The side walls of a machine bed step down at the rear, and a chain's tensioner sits in the low part. Cover that corner on one side.

Datum: the bed's rear face (x = 0, counted forward), the wall's outer face (y = 0, counted outward) and the bed's underside (z = 0).
- The high deck begins at x = 438. Its end face reaches out to y = 28 and up to z = 568.
- A plate on the deck's end reaches up to z = 704; the cover should be at least as high.
- The next side panel starts at x = 438.5, with its face at y = 30.
- A cable tray runs outside y = 50.
- Pallets pass inside y = -223. With a 25 mm sheet on them they reach up to z = 628.
- An M6 thread in the bed's underside lies at x = 348, y = -25.
- A sheet back with a stop button is welded in at x = 0 and screwed to the bed. It follows this part's outline.
- Removable for chain service. 120 a year.

The cover must stay flat and rattle-free over 440 x 710 mm with few screws, so its face is folded over at the top, bottom and front. It is one blank of 2 mm steel sheet, powder-coated once the back has been welded in.

Its face stands at y = 40, which is 10 mm proud of the next panel and 10 mm short of the cable tray. The roof lies at z = 708, just over the plate on the deck. It reaches in to y = -205, where a 20 mm lip turns down to stiffen it. The lip ends at z = 688, 18 mm outside the pallets' way and 60 mm above a loaded one.

At the front a 28 mm flange turns inward and lies against the deck's end, overlapping it by 16 mm. This closes the joint without a screw. At the bottom an 80 mm flange runs under the bed and takes one M6 screw. With that screw and those in the back undone and the stop button unplugged, the whole corner comes free.

CAD program (FreeCAD, mm):

```python
"""Far rear cover.

Drawn from the machine's datum: the brief's x = 0, y = 0, z = 0 lies at (-4748, 1100, 192) here. The axes point the same ways.
"""

import math

import FreeCAD as App
import Part
from FreeCAD import Vector

T = 2  # sheet of all covers, bent at an inside radius of T
B = 2 * T  # outside radius of a bend
CORNER_GAP = 0.3  # between two legs at a box corner
SKIRT_Z = (190, 305)
COVER_TOP = 900
REAR_X, REAR_Y = (-4750, -4310), (895, 1140)
X, Y, Z = Vector(1, 0, 0), Vector(0, 1, 0), Vector(0, 0, 1)
BOTH = (True, True)
CLEAR = {3: 3.2, 4: 4.5, 5: 5.5, 6: 6.6, 8: 9, 10: 11, 12: 13.5}  # ISO 273


def block(xs, ys, zs):
    return Part.makeBox(xs[1] - xs[0], ys[1] - ys[0], zs[1] - zs[0], Vector(xs[0], ys[0], zs[0]))


def flange(start, end, back, way, length, closed=(False, False)):
    """A square bend along the outer corner start to end, and its leg toward way; the sheet that it leaves lies toward back and ends B short of the corner.
    At a closed end the leg runs on past the bend to meet its neighbour in a box corner."""
    start, end = Vector(*start), Vector(*end)
    along = end - start
    direction = Vector(along).normalize()
    before, past = ((B + 1 - T - CORNER_GAP) * shut for shut in closed)

    centre = start + back * B + way * B
    diagonal = (back + way) * math.sqrt(0.5)
    outer = Part.Arc(start + back * B, centre - diagonal * B, start + way * B).toShape()
    inner = Part.Arc(centre - way * (B - T), centre - diagonal * (B - T), centre - back * (B - T)).toShape()
    sides = [
        Part.makeLine(start + way * B, centre - back * (B - T)),
        Part.makeLine(centre - way * (B - T), start + back * B),
    ]
    bend = Part.Face(Part.Wire([outer, sides[0], inner, sides[1]])).extrude(along)

    corner = start - direction * before
    points = [corner + back * b + way * w for b, w in ((0, B), (T, B), (T, length), (0, length), (0, B))]
    leg = Part.Face(Part.makePolygon(points)).extrude(direction * (before + along.Length + past))
    return bend.fuse(leg)


(x0, x1), (y0, y1), low, top = REAR_X, REAR_Y, SKIRT_Z[0], COVER_TOP
cover = block((x0 + T, x1 - B), (y1 - T, y1), (low + B, top - B))
cover = cover.multiFuse([
    flange((x0 + T, y1, top), (x1 - B - 1, y1, top), -Z, -Y, y1 - y0 - B, (False, True)),
    flange((x0 + T, y0, top), (x1 - T - CORNER_GAP, y0, top), Y, -Z, 20),
    flange((x0 + T, y1, low), (x1 - B - 1, y1, low), Z, -Y, 80),
    flange((x1, y1, low + B + 1), (x1, y1, top - B - 1), -X, -Y, 28, BOTH),
])
cover = cover.cut(Part.makeCylinder(CLEAR[6] / 2, T, Vector(-4400, 1075, low)))

result = cover.removeSplitter()
Part.show(result)
```
